To lock an engine at a chosen angle, the user drops this part by hand into a vertical hole and later pulls it out again. The hole goes right through a fixed sleeve, 76 mm across and drilled 12 mm, and through a turning tube inside it, 60.3 mm across and drilled 11 mm. Under load the tube's holes can sit 1 mm out of line with the sleeve's. An 8,900 N engine with its mass 50 mm off the axis puts 445 N m on the joint. A 5.5 mm wire ring will be welded on top as a handle. Below the sleeve there is at least 20 mm of free space. It must stay in by its own weight, in a greasy workshop; 10,000 a year.

The torque is shared by the two sides of the tube: 445/(2 x 0.030) = 7.4 kN on each. A 10 mm pin shears at 7,400/78.5 = 94 MPa. In its loose holes it also tilts and bends: the sleeve's outer edge holds it with 445/0.076 = 5,860 N, 7.85 mm beyond the tube's. That makes 46 N m, or 46,000/98.2 = 470 MPa at the pin's surface, where cold-headed C10C yields at about 340 MPa. Yielding right through, the section carries 340 x 10³/6 = 57 N m, so the pin holds with about a fifth in hand, but it can take a slight set at this load. A pin that is pulled out and dropped in again must stay straight, so plain cold-heading steel C10C, as now specified, falls short. The steel must change to 23MnB4, which can also be headed and welded to the ring, and is then hardened and tempered to the strength of a class 8.8 bolt. It yields at 640 MPa, 1.36 times the 470. Ten millimetres also leaves play in both holes for the 1 mm misalignment.

The pin is 85 mm long under its head. The last 8 mm taper to a 6 mm point, which finds the tube's hole and draws it into line. That leaves 77 mm at full diameter, just past the sleeve's far side, so both walls bear on the full section.

The head is 14 mm across and 6 mm high. It stops the pin on the 12 mm hole and gives the ring a seat for its weld. Heading from wire makes head and shank without cutting; hardening and tempering follow the welding, and zinc plating comes last.

CAD program (CadQuery, mm):

```python
"""Lock pin."""

import cadquery as cq

EDGE = 1
LOCK_PIN_D, LOCK_PIN_L, LOCK_PIN_TIP = 10, 85, 6
PIN_RIM, PIN_HEAD_H = 2, 6
PIN_TAPER = 4  # the point rises 1 in 4, and draws the holes into line


def pin_profile(d, length, tip):
    """(r, z) from the tip to the top of the head."""
    r, head = d / 2, d / 2 + PIN_RIM
    return [(0, -length), (tip / 2, -length), (r, PIN_TAPER * (d - tip) / 2 - length), (r, 0), (head, 0),
            (head, PIN_HEAD_H - EDGE), (head - EDGE, PIN_HEAD_H), (0, PIN_HEAD_H)]


result = (
    cq.Workplane("XZ")
    .polyline(pin_profile(LOCK_PIN_D, LOCK_PIN_L, LOCK_PIN_TIP))
    .close()
    .revolve(360, (0, 0, 0), (0, 1, 0))
)
```
